Rubber skirts, 5 mm thick, close the bowed front and rear of a mower deck. This part spreads the pressure of the bolts that hold them. The skirt's outer face has a radius of 1,115 mm and is about 1,047 mm long. It is held by 21 M6 flange bolts in a row at 50 mm pitch. The deck's top edge lies 15 mm above the bolt line, and the slits between the flaps start 18 mm below it. Stones and branches strike it from outside, and a damaged skirt should be changed with a spanner. Quantities depend on how the row is divided; the mower runs at 600 a year.

Rubber under single bolts would pull out between them, so a steel band presses it along the whole row. I divide the row into three equal strips of seven bolts. One short part then fits every place at both ends of the deck, six to a machine.

Each strip is 2.28 mm S235, 28 mm high and about 348 mm long. Its upper edge stays 1 mm below the deck's top. Its lower edge ends 4 mm above the slits, so each flap bends below the steel. Neighbouring strips have a gap of about 1.5 mm.

The blank is laser cut with seven 6.6 mm holes and rolled to 1,115 mm inside, the skirt's own radius. Its edges are brushed so that they don't cut the rubber, and it is powder coated.

CAD program (CadQuery, mm):

```python
"""Clamp strip."""

from math import cos, degrees, radians, sin
import cadquery as cq

GA13 = 2.28
CLEAR = {3: 3.4, 4: 4.5, 5: 5.5, 6: 6.6, 8: 9, 10: 11, 12: 13.5}  # clearance holes, ISO 273
BOW_R = 1110
SKIRT_T = 5
STRIP_H = 28
SKIRT_BOLT_Z = -15
SKIRT_PITCH = 50
STRIP_BOLTS = 7
STRIP_R = BOW_R + SKIRT_T
SKIRT_STEP = degrees(SKIRT_PITCH / (STRIP_R + GA13))
STRIP_HALF = STRIP_BOLTS * SKIRT_STEP / 2 - 0.04
SKIRT_ANGLES = [SKIRT_STEP * k for k in range(-10, 11)]


def bow(r, t, start, end):
    """Part of a ring about the origin, t thick outside radius r."""

    def at(radius, angle):
        return radius * cos(radians(angle)), radius * sin(radians(angle))

    middle = (start + end) / 2
    return (
        cq.Workplane("XY")
        .moveTo(*at(r, start))
        .threePointArc(at(r, middle), at(r, end))
        .lineTo(*at(r + t, end))
        .threePointArc(at(r + t, middle), at(r + t, start))
        .close()
    )


def radial(angle, r, z):
    """A place on the deck's bow, with z outward."""
    c, s = cos(radians(angle)), sin(radians(angle))
    return cq.Plane(origin=(r * s, -r * c, z), xDir=(c, s, 0), normal=(s, -c, 0))


def make_clamp_strip():
    strip = (
        bow(STRIP_R, GA13, -90 - STRIP_HALF, STRIP_HALF - 90)
        .extrude(STRIP_H / 2, both=True)
        .translate((0, 0, SKIRT_BOLT_Z))
    )
    for a in SKIRT_ANGLES[STRIP_BOLTS:-STRIP_BOLTS]:
        hole = cq.Workplane(radial(a, STRIP_R, SKIRT_BOLT_Z)).circle(CLEAR[6] / 2).extrude(2 * GA13, both=True)
        strip = strip.cut(hole)
    return strip


result = make_clamp_strip()
```
